This is the left side of a folding mast's shoulder. It holds one bearing of the shoulder shaft and carries the belt drive. Positions are from the shoulder axis, rearward and up, in mm.

- It bolts to the side of a 45 mm high beam, centred at axis height, with M6 at (−170, 0) and (−125, 0). The beam ends at −105.
- A foot bracket takes an M6 screw at (157, 0).
- The mast is as wide as the beam and swings behind the beam's end. It needs 1 mm of side clearance.
- Bearing: 17 × 30 × 7.
- A 52 mm gearmotor passes through at (114.7, 8.0) and shifts by ±1.5 for belt tension.
- The belt plate hangs on four M5 screws at (−29.9, −2.1), (151.6, 10.6), (61.0, 15.8) and (62.7, −7.1).
- An end-stop bar takes an M6 screw at (59.6, 34.2).
- The drive's reaction reaches 42 N m. 12 a year.

Every interface is a hole or a face square to the shoulder axis, so a flat 10 mm plate of 6061 joins them. The laser cuts the outline. A 1 mm relief and the bearing seat are then milled in one set-up, which keeps the seat square to the relief. The face on the beam stays as rolled, so it is first set level with a dial gauge.

The relief starts 107 mm ahead of the axis, just before the beam ends, and gives the mast its clearance. The seat goes 7 mm deeper and leaves a 2 mm lip with a 26 mm hole behind the bearing.

The plate is 45 mm high, like the beam. It swells to a 72 mm ring round the motor and has an ear for the end stop. The motor's hole is 56 mm, so 0.5 mm stays free at either end of its shift.

The plate stays closed ahead of the bearing. The mast passes 1 mm from its inner face, and would shear a finger in any opening there as it folds. At 50 mm from the axis, 42 N m presses with 840 N. A slot 72 mm long and 22 mm wide would save only 36 g. The mast passes the plate's top edge just as closely, and can still shear a finger there. A label on the outer face, centred at (−80, 0), warns hands off: ISO 7010 W024, crushing of hands, 30 mm high. The right side's designer is asked for the same closed plate and label.

The M5 holes and the foot's M6 hole are tapped through. At the bearing seat, 42 N m on a section modulus of 9 × (45³ − 30³) / (6 × 45) = 2,137 mm³ gives 20 MPa.

The model, in build123d:

```python
"""Left cheek."""

from build123d import *

SIDES = (-1, 1)  # left, right
CLEAR = {3: 3.4, 4: 4.5, 5: 5.5, 6: 6.6, 8: 9, 12: 13.5}  # clearance holes
BEARINGS = {"6001": (12, 28, 8), "6002": (15, 32, 9), "6004": (20, 42, 12), "6804": (20, 32, 7), "6903": (17, 30, 7)}  # bore, outside, width
SEAT = {size: outside + (0.01 if size == "6004" else -0.02 if outside >= 30 else -0.01) for size, (_, outside, _) in BEARINGS.items()}
LEAD_IN = 0.5  # chamfer on turned edges
SHEET = 3
RIM_Z = 270
GASKET_T, GASKET_SQUEEZE = 2, 0.3
UNDER_DECK = RIM_Z + GASKET_T - GASKET_SQUEEZE
DECK_Z = UNDER_DECK + SHEET
RAIL = 30
RAIL_Y = (-223, 232)
BEAM_H = 45
RAIL_TOP = DECK_Z + RAIL
BEAM_Z = RAIL_TOP + BEAM_H / 2
SHOULDER = Vector(75, BEAM_Z)  # y, z
MAST_ANGLE = 28
CHEEK_T, CHEEK_RELIEF, CHEEK_FRONT, CHEEK_PAD_END = 10, 1, -110, -32
CHEEK_SCREW_Y, CHEEK_LIP = (-95, -50), 26
FOOT_ANGLE_HOLE = BEAM_H / 2
END_STOP_ANGLE, END_STOP_ARM, END_STOP_EAR = 93, 60, 22  # a buffered bar between the cheeks meets the mast just past its range
END_STOP_RUBBER = (22, 84)
END_STOP = Vector(END_STOP_ARM, -(BEAM_H + END_STOP_RUBBER[0]) / 2).rotate(Axis.Z, 180 - MAST_ANGLE - END_STOP_ANGLE)  # from the shoulder
BELT_SPAN, BELT_RISE = 115, 4  # between the pulleys; degrees over level
ARM_MOTOR = SHOULDER + Vector(BELT_SPAN, 0).rotate(Axis.Z, BELT_RISE)
MOTOR_EYE, MOTOR_RING = 56, 72  # in the cheeks
BELT_POST_AT = 62
BELT_POST_HOLES = 23
BELT_PLATE_HOLES = [(-30, 0), (152, 0), *[(BELT_POST_AT, s * BELT_POST_HOLES / 2) for s in SIDES]]  # along the belt: two spacers, then the post
BELT_SPACERS = [SHOULDER + Vector(p).rotate(Axis.Z, BELT_RISE) for p in BELT_PLATE_HOLES]
ENCODER_SCREWS = 46


def cheek_outline():
    """About the shoulder axis."""
    front, rear = CHEEK_FRONT - SHOULDER.X, RAIL_Y[1] + RAIL / 2 - SHOULDER.X
    with BuildSketch() as outline:
        with Locations(((front + rear) / 2, 0)):
            RectangleRounded(rear - front, BEAM_H, 5)
        with Locations(ARM_MOTOR - SHOULDER):
            Circle(MOTOR_RING / 2)
        fillet(outline.vertices().filter_by(lambda v: abs((Vector(v) - ARM_MOTOR + SHOULDER).length - MOTOR_RING / 2) < 0.01 and abs(abs(v.Y) - BEAM_H / 2) < 0.01), 7)
        with Locations((END_STOP.X, END_STOP.Y / 2)):
            SlotCenterToCenter(END_STOP.Y, END_STOP_EAR, rotation=90)
        fillet(outline.vertices().filter_by(lambda v: abs(abs(v.X - END_STOP.X) - END_STOP_EAR / 2) < 0.01 and abs(v.Y - BEAM_H / 2) < 0.01), 5)
        # closed ahead of the bearing, where the mast would shear a finger; the warning label goes there
    return outline.sketch


CHEEK_HOLES = [*[Vector(y - SHOULDER.X, 0) for y in CHEEK_SCREW_Y], END_STOP]
CHEEK_FOOT = Vector(RAIL_Y[1] - SHOULDER.X, FOOT_ANGLE_HOLE - BEAM_H / 2)


def cheek_threads(side):
    """The size and places of the tapped holes through a cheek: for the belt plate on the left, the encoder on the right."""
    return (5, [p - SHOULDER for p in BELT_SPACERS]) if side < 0 else (3, [Vector(s * ENCODER_SCREWS / 2, 0) for s in SIDES])


side = -1

bore, width = SEAT["6903"], BEARINGS["6903"][2]
m, threads = cheek_threads(side)
with BuildPart() as cheek:
    extrude(cheek_outline(), amount=side * CHEEK_T)
    with Locations((CHEEK_PAD_END - SHOULDER.X, 0)):  # the mast swings clear
        Box(400, 100, 2 * CHEEK_RELIEF, align=(Align.MIN, Align.CENTER, Align.CENTER), mode=Mode.SUBTRACT)
    Cylinder(bore / 2, 2 * (CHEEK_RELIEF + width), mode=Mode.SUBTRACT)
    chamfer(cheek.edges().filter_by(GeomType.CIRCLE).filter_by(lambda e: abs(e.radius - bore / 2) < 0.01).sort_by(Axis.Z, reverse=side < 0)[0], LEAD_IN)
    Hole(CHEEK_LIP / 2)
    with Locations(ARM_MOTOR - SHOULDER):
        Hole(MOTOR_EYE / 2)
    with Locations(*CHEEK_HOLES):
        Hole(CLEAR[6] / 2)
    with Locations(*threads):
        Hole(m / 2)
    with Locations(CHEEK_FOOT):
        Hole(6 / 2)

result = cheek.part
```
